In a gas doner grill, M8 screws pass right through square frame tubes at ten places and pull neighbouring parts against them. Something must take the clamping force inside each tube.

- The tube is 44.45 mm square outside with 2 mm walls. The screw crosses it at right angles, in the middle of its width.
- The part must end level with both outer faces, because other tubes and straps lie flat on them.
- An M8 screw must pass freely.
- Clamping force: up to 15 kN.
- The holes in the tube walls are drilled to suit this part.
- Fat and washing water must not get into the tube.
- 1,200 a year, ten in each machine.

Tightened on the bare tube, an M8 screw would pull its 2 mm walls inward. A sleeve between the outer faces takes the force instead.

I saw it from round 304 tube, 15.875 mm outside with a 3.5 mm wall, so nothing has to be drilled. The bore comes out at 8.875 mm, which lets an M8 screw through. The ring has an area of 136 mm², so 15 kN presses it to 110 MPa, about half of what annealed 304 stands before it yields.

The length is 44.45 mm, the same as the tube. The sleeve goes through both walls and is welded round each end, then dressed flush. That gives a flat seat and closes the tube against fat and water. Both ends are plain, so it can go in either way round.

The part in CadQuery (millimetres):

```python
"""Stand sleeve."""

import cadquery as cq

TUBE = 44.45
SLEEVE = {6: 12.7, 8: 15.875}
SLEEVE_WALL = {6: 3, 8: 3.5}

result = (
    cq.Workplane("XY")
    .circle(SLEEVE[8] / 2)
    .circle(SLEEVE[8] / 2 - SLEEVE_WALL[8])
    .extrude(-TUBE)
)
```
